- The piston rod of a hydraulic cylinder that pushes out a crane's boom section. Datum: the piston's face at the rod's end.
- Cylinder: bore 40 mm, 200 bar, seals and guide for a 25 mm rod. Stroke up to 800 mm.
- The piston has an M18 x 1.5 stud, 22 mm long.
- At the other end an eye is welded on. Its pin is 979 mm from the datum, and the eye takes up the last 70 mm.
- Two oil lines run through the eye, either to this cylinder or from it to the next. An 8 mm tube along the axis leads to the piston's far side; the rod must connect the near side as well.
- At full stroke the pin stands 919 mm from the cylinder's head, which is held in line.
- Rain and dust on the bare rod.
- Needed: 180 a year.

Two oil paths must run inside one rod, so I start from ground hollow S355 bar, 25 mm outside and 14 mm inside. The 8 mm tube leaves a ring of 104 mm² round it for the second path. A 4 mm cross hole, 28 mm from the piston, lets that oil out just behind the stud.

Buckling decides the section. Over 919 mm the rod gives way at about 42 kN, and the piston pushes with 25 kN. In pull, the oil presses on the piston with 15.3 kN, and inside the rod with another 4.1 kN on the stud's end. Together, 19.4 kN act on the 236 mm² round the thread, or 82 MPa.

The rod is 909 mm long. Its piston end is faced, tapped M18 x 1.5 for 25 mm, and tapered by 1 mm over 3 mm so that the seals slip on. They then pass the 4 mm cross hole, where a sharp edge could cut them: it is rounded by 0.5 mm, and polished before chroming. Hard chrome protects the surface from rust and grit. S355 also takes the eye's weld, but on a square end a seam from outside would not surely go through the 5.5 mm wall. A bevel of 4 mm at 45° leaves only 1.5 mm to melt through at the root. The last 10 mm, which never reach the wiper, stay free of chrome and are painted after welding.

CAD program (CadQuery, mm):

```python
"""Telescope cylinder rod."""

import math
import cadquery as cq

ROD = 25
STUD = 18
PITCH = 1.5
STUD_L = 22
ROD_PORT = 4
PORT_ROUND = 0.5  # the seals slip over the port's edge; polished before chroming
SEAL_LEAD = (1, 3)  # the 18 degree lead-in that a seal goes over, after ISO 5597
ROD_EYE_L = 70
ROD_BORE = 14
WELD_BEVEL = 4  # for the eye's weld; the last 10 mm stay free of chrome
TELE_PIN_TO_PISTON = 979
TELE_ROD_L = TELE_PIN_TO_PISTON - ROD_EYE_L

r, (taper, nose) = ROD / 2, SEAL_LEAD
bore_r = ROD_BORE / 2
core_r = (STUD - PITCH) / 2
thread_l = STUD_L + 3
core_l = thread_l + 3 * PITCH  # the core drill goes three pitches deeper
point_l = (core_r - bore_r) / math.tan(math.radians(140 / 2))

# the (radius, z) half section, in YZ so that the surface closes clear of the port
rod = (
    cq.Workplane("YZ")
    .polyline([
        (bore_r, -TELE_ROD_L),
        (r - WELD_BEVEL, -TELE_ROD_L),
        (r, -TELE_ROD_L + WELD_BEVEL),
        (r, -nose),
        (r - taper, 0),
        (STUD / 2, 0),
        (STUD / 2, -thread_l),
        (core_r, -thread_l),
        (core_r, -core_l),
        (bore_r, -core_l - point_l),
    ])
    .close()
    .revolve(360, (0, 0, 0), (0, 1, 0))
)

# oil to the ring side
port = cq.Workplane("YZ", origin=(0, 0, -STUD_L - 6)).circle(ROD_PORT / 2).extrude(ROD)
rod = rod.cut(port)
rod = rod.edges().filter(lambda edge: edge.Center().x > ROD / 2 - 1).fillet(PORT_ROUND)

result = rod
```
